An encoder measures a conveyor belt's travel at the idler roller. This part holds it in line with the roller's shaft, also after the belt has been tensioned. The datum is the roller's axis on the outer face of its bearing plate; x points to the conveyor's end, y up.

- Bearing plate: two 4 mm dowels stand out at (-131, -14) and (-87, -14)
- Two M6 screws at x = -95 and -120, y = 3, clamp plate and bracket to a fixed rail; the plate slides 6 mm either way past them
- Encoder: face 43 mm out from the plate, 44 mm across, pilot 20 mm, three M3 threads on a 30 mm circle
- Between them: a flange bearing that reaches to x = -35, and a shaft coupling in a guard 40 mm across; the coupling takes 1.2 mm of offset
- One piece, in a dusty hall

The encoder has to travel with the bearing plate, not with the rail. So the bracket is located on the plate's two dowels, and the rail's screws pass through a long slot that gives them the full 6 mm either way.

The dowels' spacing scatters, so two round holes might not go on. The near one is reamed to 4 mm; the far one is a slot of 6 x 4.2 mm. Its 0.1 mm of play either way, over 44 mm, becomes 0.2 mm at the encoder, well within the coupling's 1.2 mm.

The shape is a Z: a foot on the plate, a riser at x = -71, between the bearing and the rail's screws, and a web that puts the encoder's face at 43 mm. It is laser-cut from 3 mm stainless 304 and bent twice, which needs no tool for a single piece and no paint. The round dowel hole is drilled and reamed in a jig.

CAD program (CadQuery, mm):

```python
"""Encoder bracket."""

import math
import cadquery as cq

CLEAR = {3: 3.4, 4: 4.5, 5: 5.5, 6: 6.6, 8: 9}  # clearance holes
PROFILE = 40  # slot profile 40 x 40, slot 8
HALF = PROFILE / 2
DOWEL_D = 4
BELT_TOP = 300
BELT_T = 2
ROLLER_D = 50
ROLLER_Z = BELT_TOP - BELT_T - ROLLER_D / 2
BED_T = 2
SIDE_Z = BELT_TOP - BELT_T - BED_T - HALF
END_PLATE_TAIL = 140
END_SCREWS, END_SLOT_Y, END_TRAVEL = (-95, -120), SIDE_Z - ROLLER_Z, 6
ENCODER_D = 44
ENCODER_PILOT = 20
ENCODER_BOLTS = 30
ENCODER_BRACKET_T, ENCODER_BRACKET_W, ENCODER_RISER, ENCODER_WEB = 3, 44, -71, 43
ENCODER_DOWELS = ((-131, -14), (-87, -14))
ENCODER_SLOT = (6, 4.2)  # the dowel far from the encoder stands in a slot of the bracket, which takes up the scatter of their distance


def polar(r, degrees):
    return r * math.cos(math.radians(degrees)), r * math.sin(math.radians(degrees))


ENCODER_SCREWS = [polar(ENCODER_BOLTS / 2, 120 * k) for k in range(3)]

t, w = ENCODER_BRACKET_T, ENCODER_BRACKET_W / 2
tail, tip = 1 - END_PLATE_TAIL, ENCODER_D / 2 + 4 - t

# the bent sheet, seen from the side: foot, riser and web
bracket = (
    cq.Workplane("XZ")
    .moveTo(tail, 0)
    .lineTo(ENCODER_RISER - 2 * t, 0)
    .tangentArcPoint((ENCODER_RISER, 2 * t), relative=False)
    .lineTo(ENCODER_RISER, ENCODER_WEB - 2 * t)
    .tangentArcPoint((ENCODER_RISER + t, ENCODER_WEB - t), relative=False)
    .lineTo(tip, ENCODER_WEB - t)
    .lineTo(tip, ENCODER_WEB)
    .lineTo(ENCODER_RISER + t, ENCODER_WEB)
    .tangentArcPoint((ENCODER_RISER - t, ENCODER_WEB - 2 * t), relative=False)
    .lineTo(ENCODER_RISER - t, 2 * t)
    .tangentArcPoint((ENCODER_RISER - 2 * t, t), relative=False)
    .lineTo(tail, t)
    .close()
    .extrude(w, both=True)
)

# tension slot, dowel slot and dowel hole in the foot
foot_holes = (
    cq.Workplane("XY")
    .pushPoints([(sum(END_SCREWS) / 2, END_SLOT_Y)])
    .slot2D(END_SCREWS[0] - END_SCREWS[1] + 2 * END_TRAVEL + CLEAR[6], CLEAR[6])
    .pushPoints([ENCODER_DOWELS[0]])
    .slot2D(*ENCODER_SLOT)
    .pushPoints([ENCODER_DOWELS[1]])
    .circle(DOWEL_D / 2)
    .extrude(t)
)

# pilot and screw holes of the encoder in the web
web_holes = (
    cq.Workplane("XY", origin=(0, 0, ENCODER_WEB - t))
    .circle((ENCODER_PILOT + 0.3) / 2)
    .pushPoints(ENCODER_SCREWS)
    .circle(CLEAR[3] / 2)
    .extrude(t)
)

result = bracket.cut(foot_holes).cut(web_holes)
```
